This nut squeezes the seal of a flameproof cable gland and carries the protective conduit. Distances run outward from its pressing face, with the seal relaxed.

- The gland body has an M18 x 1.5 internal thread from -3 to +7.5 mm, and a plain 16.6 mm bore further in. The nut advances 6 mm into it.
- It presses on a flat washer, 16.2 mm outside and 10.2 mm inside, with 1,800 N at 6 N m.
- Outer end: steel conduit couplings, G1/2 internal thread, up to 15 mm deep.
- Cable up to 13.9 mm passes through from the conduit end.
- Spare seal parts travel inside the conduit end: a 4 mm stack of 16.2 mm metal rings, closed by a rubber ring 16.5 mm across and 10 mm long. A 13 mm rod from the pressing end must push out the rubber ring and the 12.7 mm bore washers behind it; the last ring, 14.2 mm inside, then drops out.

It carries a 3 kA earth fault for one second, outdoors. Turned walls: 0.8 mm or more. Yearly need: 20,000.

Earth current and two threads point to brass C360, turned from 22 mm hexagon bar and nickel plated.

The pressing end is a plain nose, 16 mm across and 2.5 mm long, which follows the washer into the 16.6 mm bore. Full thread starts 3.5 mm back, so a 6 mm advance stays within the body's thread.

A 14 mm bore passes the cable and leaves about 1 mm of wall at the drive thread's root. That section, 47 mm², warms by about 85 K in the fault. Neither thread has a relief groove, which would thin the wall. It remains the weak place in bending, so the conduit needs its own support.

The conduit thread is 19.5 mm long. Inside it a 16.3 mm bore, 20 mm deep, holds the spare stack, with the rubber ring 0.2 mm tight. A funnel at its bottom guides the cable into the 14 mm bore.

The part in build123d (millimetres):

```python
"""Compression nut: z runs outward from the hexagon's face toward the body; the pressing face is at z = -17.5."""

from build123d import *

CONDUIT_D = 20.955
CONDUIT_L = 19.5
DRIVE_D = 18
LEAD_IN = 1
ROOT_R = 0.4
CABLE_BORE = 14
BORE_EDGE = 0.2
COLLAR_T = 3
BODY_HEX_T = 4.5
BARREL_L = 13.5
SEAT_Z = 1.5
BARREL_Z = COLLAR_T + BODY_HEX_T
BODY_TOP = BARREL_Z + BARREL_L
SEAL_L = 10
WASHER_T = 1
SEAL_Z = SEAT_Z + WASHER_T
WASHER_Z = SEAL_Z + SEAL_L
NUT_AF, NUT_CORNER_D, NUT_HEX_T = 22, 23.8, 3.5
REAR_BORE, MOUTH_CHAMFER, CONDUIT_CHAMFER = 16.3, 0.8, 0.8
REAR_BORE_L = 20
FUNNEL_L = (REAR_BORE - CABLE_BORE) / 2
NOSE_D, NOSE_L = 16, 2.5  # the plain nose follows the washer into the pocket
NUT_GAP = 10  # before tightening: the nose just touches the washer and the rubber is relaxed
NUT_Z = BODY_TOP + NUT_GAP
NUT_TOP = NUT_HEX_T + CONDUIT_L
DRIVE_L = NUT_Z - WASHER_Z - WASHER_T


def half_section(*points):
    """The half section of a round piece, from (diameter, z) points."""
    return Polygon(*[(d / 2, z) for d, z in points], align=None)


def corner(sketch, d, z):
    """The corner of a half section at this diameter and height."""
    return sketch.vertices().sort_by_distance((d / 2, z, 0))[0]


step_z = NUT_TOP - REAR_BORE_L
with BuildPart() as nut:
    # Nose, drive thread, hexagon and conduit thread; both threads run out, with no relief to weaken the wall
    with BuildSketch(Plane.XZ) as outside:
        half_section((0, -DRIVE_L), (NOSE_D, -DRIVE_L),
                     (NOSE_D, NOSE_L - DRIVE_L), (DRIVE_D, NOSE_L + LEAD_IN - DRIVE_L),
                     (DRIVE_D, 0), (NUT_CORNER_D, 0),
                     (NUT_CORNER_D, NUT_HEX_T), (CONDUIT_D, NUT_HEX_T),
                     (CONDUIT_D, NUT_TOP), (0, NUT_TOP))
        chamfer(corner(outside, CONDUIT_D, NUT_TOP), CONDUIT_CHAMFER)
        fillet([corner(outside, DRIVE_D, 0), corner(outside, CONDUIT_D, NUT_HEX_T)], ROOT_R)
    revolve(axis=Axis.Z)
    # Spanner flats
    with BuildSketch():
        RegularPolygon(NUT_AF / 2, 6, major_radius=False)
    extrude(amount=NUT_TOP, both=True, mode=Mode.INTERSECT)
    # Behind the wide mouth a funnel leads into the cable bore
    with BuildSketch(Plane.XZ):
        half_section((0, -DRIVE_L), (CABLE_BORE + 2 * BORE_EDGE, -DRIVE_L), (CABLE_BORE, BORE_EDGE - DRIVE_L),
                     (CABLE_BORE, step_z - FUNNEL_L), (REAR_BORE, step_z),
                     (REAR_BORE, NUT_TOP - MOUTH_CHAMFER), (REAR_BORE + 2 * MOUTH_CHAMFER, NUT_TOP),
                     (0, NUT_TOP))
    revolve(axis=Axis.Z, mode=Mode.SUBTRACT)

result = nut.part
```
